Purpose: stop a small lead screw from turning, and show a sensor where it is.

The screw's plain lower stem is 4.97 mm in diameter, and you have its last 7 mm. Datum is the stem's axis. A standard 4 x 24 mm dowel pin must stick out radially at mid-length, run through a guide slot in a plate 20 to 22 mm from the axis, and end 27 mm out in an optical gate. A compression spring, 8.5 mm outside and 7.3 mm inside, bears on your upper face with 6 N. Keep within 12 mm of the axis.

The angle of the pin is set at assembly, then locked. Thread friction turns the piece with about 25 N mm. If homing fails, the motor can drive the pin against the slot's end with 40 N. Clean, dry, indoors; 3,000 a year.

A plain round collar is enough: 16 mm across, 7 mm long, turned in 6061 aluminium with a reamed 5 mm bore. Its upper face gives the spring a full seat.

The diameter comes from the pin. Ending 27 mm out, a 24 mm pin starts 3 mm from the axis, so a 16 mm collar grips 5 mm of it in the cross-drilled press hole. The same radius leaves 5.5 mm for an M3 set screw at 90° to the pin, so a 5 mm screw ends below the surface. It locks the collar at any angle.

The failed-homing case loads it most. The 40 N acts 15.5 mm from the middle of the pin's grip, which is 620 N mm, so the hole's edge sees 6 × 620/(4 × 5²) + 40/(4 × 5) ≈ 39 MPa, which aluminium takes easily.

The model, in FreeCAD:

```python
"""Flag collar."""

import FreeCAD as App
import Part
from FreeCAD import Vector

GUIDE_D = 5
FLAG_D = 4
COLLAR_D = 16
COLLAR_T = 7

collar = Part.makeCylinder(COLLAR_D / 2, COLLAR_T)
top_edge = [e for e in collar.Edges if e.CenterOfMass.z > COLLAR_T - 0.01]
collar = collar.makeChamfer(0.4, top_edge)

guide_hole = Part.makeCylinder(GUIDE_D / 2, COLLAR_T + 2, Vector(0, 0, -1))

# Each side hole starts inside the guide hole and runs out past the rim
middle = Vector(0, 0, COLLAR_T / 2)
flag_hole = Part.makeCylinder(FLAG_D / 2, COLLAR_D / 2 + 1, middle, Vector(0, -1, 0))
screw_hole = Part.makeCylinder(3 / 2, COLLAR_D / 2 + 1, middle, Vector(1, 0, 0))

result = collar.cut(guide_hole).cut(flag_hole).cut(screw_hole)
Part.show(result)
```
